Eight of these in each header, 8,000,000 a year, carry 1 A from a socket's sprung fork to a circuit board, at 10 milliohms or less. Taking the post's axis at the rear face of a 2.5 mm plastic wall as datum, the contact is pushed in from the rear through a 0.65 mm square hole, chamfered to 0.85 mm, and presents a 0.64 mm square post 6.0 mm beyond the wall's front; a 1.0 mm plated hole lies 1.4 mm behind the datum, at right angles to the post, in a 1.6 mm board whose near face is 3.48 mm from the axis. Neighbours stand 2.54 mm away on either side and need 1.0 mm of air, and the contact must resist 10 N pushing it back out, up to 85 °C.

The fork supplies the spring, so plain C260 brass is enough. At this volume I stamp it from 0.7 mm strip in a progressive die, coin and bend it there, then plate it: gold on the post, tin on the tail.

The strip's thickness gives a 0.70 mm square shank, 0.05 mm tight in the hole, while the coined 0.64 mm post passes freely. Plastic creeps when warm, so a barb 0.8 mm wide backs up the friction. A 1.3 mm stop sets the depth and leaves 1.24 mm to the next contact.

The stop is 0.4 mm long and the bend, 0.6 mm inside radius, starts 0.05 mm behind it; that just fits the 1.4 mm to the hole. The tail, 0.5 × 0.6 mm with rounded edges, measures 0.70 mm across corners and ends 1.2 mm beyond the board. Both ends are pointed over 0.5 mm to find their holes. Resistance is below 0.000062 × 16.2 / 0.29 = 3.5 milliohms.

The part in FreeCAD (millimetres):

```python
"""Short contact."""

import math

import FreeCAD as App
import Part
from FreeCAD import Vector

PITCH = 2.54
PIN = 0.64  # square posts
POST_LENGTH = 6.0
POCKET_DEPTH = 6.4
HEIGHT = 8.8
DEPTH = 8.9
BACK_WALL = DEPTH - POCKET_DEPTH
RIB_HEIGHT = 0.35
TAIL_WIDTH, TAIL_RADIUS = 0.5, 0.1
TAIL_LENGTH = 2.8  # from the board's near face
TAIL_THICKNESS = 0.6
TAIL_TOP = HEIGHT / 2 + RIB_HEIGHT + TAIL_LENGTH
TIP_LENGTH, TIP_FLAT = 0.5, 0.3  # coined four-sided points on post and tail
SHANK, SHANK_LENGTH, SHANK_LEAD = 0.7, 2.4, 0.2  # square, 0.05 tight in its hole both ways
COLLAR_WIDTH, COLLAR_TOP, COLLAR_RAMP = 0.8, 2.7, 0.15  # at the root of the tail, clear of the board
COLLAR_FOOT = 1.7  # where the collar starts, from the post's axis
BEND_RADIUS = 0.6
STOP_WIDTH, STOP_LENGTH = 1.3, 0.4  # shoulder against the rear face
BARB_WIDTH, BARB_START, BARB_LAND, BARB_RAMP = 0.8, 0.7, 0.3, 0.4  # against push-out
SHORT_ROW, SHORT_REACH = PITCH / 2, 1.4  # post from the header's mid-height toward the board, tail behind the wall


def barb_edge():
    """One edge of the stop and barb as (x, y), from the bend toward the post's tip."""
    side, stop, barb = SHANK / 2, STOP_WIDTH / 2, BARB_WIDTH / 2
    return [(side, STOP_LENGTH), (stop, STOP_LENGTH), (stop, 0), (side, 0), (side, -BARB_START), (barb, -BARB_START),
            (barb, -BARB_START - BARB_LAND), (side, -BARB_START - BARB_LAND - BARB_RAMP)]


def collar_edge():
    """One edge of the collar as (x, z), from the bend toward the tail's tip."""
    return [(SHANK / 2, COLLAR_FOOT), (COLLAR_WIDTH / 2, COLLAR_FOOT + COLLAR_RAMP),
            (COLLAR_WIDTH / 2, COLLAR_TOP - COLLAR_RAMP), (TAIL_WIDTH / 2, COLLAR_TOP)]


def both_edges(edge):
    """The outline that an edge makes with its mirror image."""
    return edge + [(-x, y) for x, y in reversed(edge)]


def prism(points, direction):
    """The closed outline through the points, extruded along direction."""
    return Part.Face(Part.makePolygon(points + points[:1])).extrude(direction)


row = SHORT_ROW
reach = SHORT_REACH

# Shank and bend
side = SHANK / 2
bend = BEND_RADIUS + side  # radius of the centre line
lead_start = SHANK_LEAD - SHANK_LENGTH
bend_centre = Vector(-side, reach - bend, bend)
diagonal = Vector(0, math.sqrt(0.5), -math.sqrt(0.5))
p1 = Vector(-side, lead_start, -side)
p2 = Vector(-side, reach - bend, -side)
p3 = Vector(-side, reach + side, bend)
p4 = Vector(-side, reach + side, COLLAR_FOOT)
p5 = Vector(-side, reach - side, COLLAR_FOOT)
p6 = Vector(-side, reach - side, bend)
p7 = Vector(-side, reach - bend, side)
p8 = Vector(-side, lead_start, side)
outline = Part.Wire([
    Part.LineSegment(p1, p2).toShape(),
    Part.Arc(p2, bend_centre + diagonal * (bend + side), p3).toShape(),
    Part.LineSegment(p3, p4).toShape(),
    Part.LineSegment(p4, p5).toShape(),
    Part.LineSegment(p5, p6).toShape(),
    Part.Arc(p6, bend_centre + diagonal * BEND_RADIUS, p7).toShape(),
    Part.LineSegment(p7, p8).toShape(),
    Part.LineSegment(p8, p1).toShape(),
])
shank = Part.Face(outline).extrude(Vector(SHANK, 0, 0))

# Pointed post, with a lead into the hole
post_end = -BACK_WALL - POST_LENGTH
post_outline = both_edges([(side, lead_start), (PIN / 2, -SHANK_LENGTH),
                           (PIN / 2, post_end + TIP_LENGTH), (TIP_FLAT / 2, post_end)])
post = prism([Vector(x, y, -SHANK) for x, y in post_outline], Vector(0, 0, 2 * SHANK)).common(
    prism([Vector(-SHANK, y, z) for z, y in post_outline], Vector(2 * SHANK, 0, 0)))

# Stop and barb
barb = prism([Vector(x, y, -side) for x, y in both_edges(barb_edge())], Vector(0, 0, SHANK))

# Collar, which slopes to the tail on all sides, and pointed tail
tail_end = TAIL_TOP - row
tip_inset = (TAIL_THICKNESS - TIP_FLAT) / 2
tail_edge = collar_edge() + [(TAIL_WIDTH / 2, tail_end - TIP_LENGTH), (TAIL_WIDTH / 2 - tip_inset, tail_end)]
tail_side = [(SHANK / 2, COLLAR_FOOT), (SHANK / 2, COLLAR_TOP - COLLAR_RAMP), (TAIL_THICKNESS / 2, COLLAR_TOP),
             (TAIL_THICKNESS / 2, tail_end - TIP_LENGTH), (TIP_FLAT / 2, tail_end)]
tail = prism([Vector(x, reach - COLLAR_WIDTH, z) for x, z in both_edges(tail_edge)],
             Vector(0, 2 * COLLAR_WIDTH, 0)).common(
    prism([Vector(-COLLAR_WIDTH, reach + y, z) for y, z in both_edges(tail_side)],
          Vector(2 * COLLAR_WIDTH, 0, 0)))

pin = shank.multiFuse([post, barb, tail]).removeSplitter()

# Rounded edges along the tail, between collar and tip
tail_edges = [e for e in pin.Edges
              if e.BoundBox.ZMin > COLLAR_TOP - 0.01 and e.BoundBox.ZLength > TIP_LENGTH + 0.01]
pin = pin.makeFillet(TAIL_RADIUS, tail_edges)

result = pin
Part.show(result)
```
